Design the arm that joins a bath's lid to its actuator. The lid is a PVDF plate, 320 mm wide, 500 mm long and 6 mm thick, about 1.7 kg. Nothing may pierce it, as acid at up to 150 °C stands below.

With the lid shut, its top is 42 mm below the pivot axis and its front edge 60 mm behind. The bearing block has cheeks 62 mm apart. Its floor lies 30 mm below the axis and reaches 42 mm back; screw heads stand 5 mm above it. The actuator's 12 mm shaft enters from the right to the middle, with a cross hole for a 5 mm pin 15 mm from there. From the left comes a loose 12 mm steel pin, which must turn with the arm.

The lid swings up by 90°. Torque is at most 13 N m. Strong acid fumes. 36 a year.

With no holes allowed in the lid, the arm must be welded to it, so it is PVDF too. How both bear the heat over the 150 °C bath has to be tested.

The arm is milled from solid, 60 mm wide, 1 mm clear of each cheek. Its hub has a radius of 18 mm, 7 mm above the screw heads. The underside stays at that level until it is past the bearing block, then steps down to the lid. From 75 to 300 mm it lies flat on the plate and ends 10 mm short of the lid's middle. It tapers to 10 mm at the tip, where little bending is left.

The bore is 0.02 mm under 12 mm, a press fit for both pin and shaft while the hub is cold. A 5 mm cross pin takes the torque from the shaft. It bears on 12 mm of hub at each side: 13,000 / 24 = 542 N, or 9 MPa.

The press fit alone can't hold the loose pin, as warmth undoes it. PVDF grows by about 0.00011 more than steel per kelvin, which is 0.0013 mm on 12 mm, so the fit is gone once the hub is 15 K warmer. With nothing else to hold it, the pin can then turn in the arm or work out, and the lid loses its left bearing. So the hub has a second 5 mm cross hole, 15 mm left of the middle, for a cross pin through the loose pin. The loose pin's designer is asked for a 5 mm cross hole to match, 31 mm from its outer end, which lies flush with the left cheek's outer face. Both cross pins are stainless spring pins, which grip in the steel, as warm PVDF lets go of plain ones too.

The part in OpenSCAD (millimetres):

```openscad
// Lid arm.

$fn = 96;

DOWEL_FIT = 0.02;
GASKET_T = 2;
DECK_Z = 1100;
LID = [320, 500, 6];
LID_AXIS = [520, 1150];
LID_ARM_W = 60;
LID_SHAFT_D = 12;
CROSS_PIN = 5;
LID_PIN_X = 15;

seat = DECK_Z + GASKET_T + LID[2] - LID_AXIS[1];
hub = 18;
corner_r = 14;
eps = 0.01;

function unit(v) = v / norm(v);

// Arc of radius r that rounds corner p between its neighbours a and b.
function rounded(a, p, b, r, steps = 16) =
    let (
        u = unit(a - p),
        v = unit(b - p),
        half = acos(u * v) / 2,
        centre = p + unit(u + v) * r / sin(half),
        start = p + u * r / tan(half) - centre,
        from = atan2(start[1], start[0]),
        sweep = sign(u[1] * v[0] - u[0] * v[1]) * (180 - 2 * half)
    )
    [for (i = [0 : steps])
        let (t = from + sweep * i / steps)
        centre + r * [cos(t), sin(t)]];

module outline() {
    difference() {
        union() {
            polygon(concat(
                [[0, -hub]],
                rounded([0, -hub], [55, -hub], [75, seat], corner_r),
                [[75, seat], [300, seat], [300, seat + 10]],
                rounded([300, seat + 10], [30, hub], [0, hub], corner_r),
                [[0, hub]]
            ));
            circle(hub);
        }
        circle(d = LID_SHAFT_D - DOWEL_FIT);
    }
}

module arm() {
    difference() {
        rotate([90, 0, 90])
            linear_extrude(LID_ARM_W, center = true)
                outline();
        // Spring pins: the right one drives the arm, the left one holds the loose pin.
        for (x = [-LID_PIN_X, LID_PIN_X])
            translate([x, 0, -hub - eps])
                cylinder(d = CROSS_PIN - DOWEL_FIT, h = 2 * hub + 2 * eps);
    }
}

arm();
```
